- Upright at each corner of a welded cabinet frame: four a cabinet, 600 a year, all alike.
- Stands on the floor plate (z = 0), against the side of a sill 60 mm high; the underside of a 40 mm wide top rail lies at z = 745.5.
- A 40 mm shelf rail butts against one side, its top at z = 499. Thin wall sheet is welded to the outer side of the front pair; on the rear pair it only meets the top edge.
- The front pair also carries an upright plate of electrical gear by M5 screws at z = 189 and 529, on the middle of one face. The inside of the post can't be reached.
- Worst load: about 1.5 kN down, from an arm reaching out over the front.
- Indoors, dusty.

Square tube, 40 × 40 × 3, matches the rails it meets, so every joint is a straight saw cut. Fillets join the faces that meet square; where faces lie flush, the weld fills the groove at the tube's rounded corner, and is ground flat under the wall sheet. The length is simply the gap, 745.5 mm.

Strength doesn't set the section. Some 430 mm² of steel under 1.5 kN carries 3.5 MPa. The wall is set by welding and by the screws: a blind rivet nut with a countersunk head takes 1.5 mm of the 3 mm wall and lies flush, so the gear plate seats flat on the post.

Those 7 mm holes are drilled in a jig, in all four posts. The rear pair doesn't need them, but one part number is worth four spare holes.

A 5.5 mm hole halfway up one side lets hot air out while the ends are welded shut.

CAD program (CadQuery, mm):

```python
"""Post, drawn lying down: x is the height above the floor plate, and the gear plate's face looks to +z."""

import cadquery as cq

CLEAR = {3: 3.4, 4: 4.5, 5: 5.5, 6: 6.6, 8: 9, 10: 11, 12: 13.5}
RIVET_NUT, RIVET_HEAD = {5: (7, 10), 6: (9, 11.2)}, 1.5  # hole, and length as set; depth of the countersunk head
SKIN = 1.5
FLOOR_Z = 68
FLOOR_T = 3
DECK_Z = 858
FLOOR_TOP, DECK_UNDER = FLOOR_Z + FLOOR_T, DECK_Z - SKIN
TUBE = 40
TUBE_WALL = 3
TUBE_R = 4.5
RAIL_Z = DECK_UNDER - TUBE / 2
GEAR_HOLES = (260, 600)


def rivet_nut_holes(body, size, points):
    """Countersunk holes in the tube's +z wall."""
    d = RIVET_NUT[size][0]
    return (
        body.copyWorkplane(cq.Workplane("XY", origin=(0, 0, TUBE / 2)))
        .pushPoints(points)
        .cskHole(d, d + 2 * RIVET_HEAD, 90, depth=TUBE_WALL)
    )


def frame_tube(length, height=TUBE):
    """Tube along x from the origin, with a vent hole for welding."""
    bore = (
        cq.Workplane("YZ")
        .rect(TUBE - 2 * TUBE_WALL, height - 2 * TUBE_WALL)
        .extrude(length)
        .edges("|X")
        .fillet(TUBE_R - TUBE_WALL)
    )
    return (
        cq.Workplane("YZ")
        .rect(TUBE, height)
        .extrude(length)
        .edges("|X")
        .fillet(TUBE_R)
        .cut(bore)
        .copyWorkplane(cq.Workplane("XZ", origin=(0, -TUBE / 2, 0)))
        .pushPoints([(length / 2, 0)])
        .hole(CLEAR[5], TUBE_WALL)
    )


post = frame_tube(RAIL_Z - TUBE / 2 - FLOOR_TOP)
post = rivet_nut_holes(post, 5, [(z - FLOOR_TOP, 0) for z in GEAR_HOLES])

result = post
```
